An arm is wanted, 300 a year, that reaches forward from a printer's carriage and carries its hot print head. With the nozzle's axis as origin (x right, y back, mm) and the arm's underside as height zero, it rests on a carriage neck 17 wide from y 137 to 164, with M5 threads at (0, 143.5) and (0, 157.5) and 3 mm dowels at (-5.5, 140) and (5.5, 161). A NEMA 17 lift motor stands on top at (17, 60); a rail plate hangs below with M4 threads at x -20 and -8 and dowels at x -26 and -2, all at y 68; a cable bracket needs M3 threads at (-4, 92) and (-4, 104); and a key must reach two screws below at (0, 119) and (0, 132). The head's slide rises flat against the underside, and a jam pushes up with 70 N at the nozzle.

Everything mounts on two parallel faces, so a flat plate does it. I laser-cut the outline from 6061, 7.94 mm thick, then counterbore the motor holes, tap the bracket's holes and ream those for the dowels. It is anodised.

The plate is 69 mm wide round the motor and tapers to 30 mm at the neck. The weakest section is at the front neck screw: 24.5 mm of metal, 143.5 mm from the nozzle. There a jam gives 70 x 143.5 / (24.5 x 7.94² / 6) = 39 MPa, a small part of the alloy's strength.

The motor's screws go in from below, and their heads sit in 3.8 mm counterbores so that the slide can come up flush. The remaining 4.1 mm lets M3 x 8 screws enter the motor by 3.9 mm. Dowel holes are 3.03 mm, a slip fit, so the head can be lifted off and put back in the same place.

The model, in OpenSCAD:

```openscad
// Head arm.

$fn = 96;

eps = 0.5;

CLEAR_M3 = 3.4;
CLEAR_M4 = 4.5;
CLEAR_M5 = 5.5;
M3_SEAT_D = 6.5;  // counterbore for an M3 cap screw
M3_SEAT_H = 3.8;
DOWEL_D = 3;
DOWEL_SLIP = DOWEL_D + 0.03;

function grid(dx, dy, x = 0, y = 0) = [for (i = [-1, 1], j = [-1, 1]) [x + i * dx / 2, y + j * dy / 2]];
function row(pitch, count) = [for (k = [0 : count - 1]) pitch * (k - (count - 1) / 2)];

MOTOR_HOLES = 31;
MOTOR_PILOT = 22;
HEAD_Y = 277;
POST_Y = 436;
POST_SCREWS = 20;
BAR_T = 7.938;
X_RAIL_Y = POST_Y - POST_SCREWS / 2;
X_BELT_Y = 402.5;
CLAMP_SCREWS = row(13, 2);
NECK_SCREWS = [-5.5, 8.5];
NECK_DOWELS = [[-5.5, -9], [5.5, 12]];
ARM_REACH = X_RAIL_Y - HEAD_Y;
ARM_PILOT = MOTOR_PILOT + 0.1;
ARM_OUTLINE = [[-30, 38.5], [39, 38.5], [39, 83], [15, 114], [15, 166], [-15, 166], [-15, 114], [-30, 83]];
ARM_R = 7;
LEAD_X = 17;
LEAD_Y = 60;
Z_RAIL_X = -14;
Z_RAIL_Y = 64;
Z_PLATE_SCREWS = row(12, 2);
Z_PLATE_DOWELS = row(24, 2);
LOOM_AT = [8, 98];
LOOM_SCREWS = [[-12, -6], [-12, 6]];
LOOM_SCREW_D = 3;

// Like holes, right through the bar
module holes(at, d) {
    for (p = at)
        translate([p[0], p[1], -eps])
            cylinder(d = d, h = BAR_T + 2 * eps);
}

// Counterbores in the underside
module seats(at, d, depth) {
    for (p = at)
        translate([p[0], p[1], -eps])
            cylinder(d = d, h = depth + eps);
}

module arm_outline() {
    // outer corners
    offset(r = ARM_R) offset(delta = -ARM_R)
        // inner corners, where the neck meets the body
        offset(r = -ARM_R) offset(delta = ARM_R)
            polygon(ARM_OUTLINE);
}

module arm() {
    motor_screws = grid(MOTOR_HOLES, MOTOR_HOLES, LEAD_X, LEAD_Y);

    difference() {
        linear_extrude(BAR_T) arm_outline();

        holes([[LEAD_X, LEAD_Y]], ARM_PILOT);
        holes(motor_screws, CLEAR_M3);
        seats(motor_screws, M3_SEAT_D, M3_SEAT_H);
        holes([for (x = Z_PLATE_SCREWS) [Z_RAIL_X + x, Z_RAIL_Y + BAR_T / 2]], CLEAR_M4);
        holes([for (y = NECK_SCREWS) [0, ARM_REACH + y]], CLEAR_M5);
        holes([for (p = LOOM_SCREWS) LOOM_AT + p], LOOM_SCREW_D);
        holes([for (p = NECK_DOWELS) [p[0], ARM_REACH + p[1]]], DOWEL_SLIP);
        holes([for (x = Z_PLATE_DOWELS) [Z_RAIL_X + x, Z_RAIL_Y + BAR_T / 2]], DOWEL_SLIP);
        // a key reaches the belt clamp through these
        holes([for (y = CLAMP_SCREWS) [0, X_BELT_Y - HEAD_Y + y]], CLEAR_M3);
    }
}

arm();
```
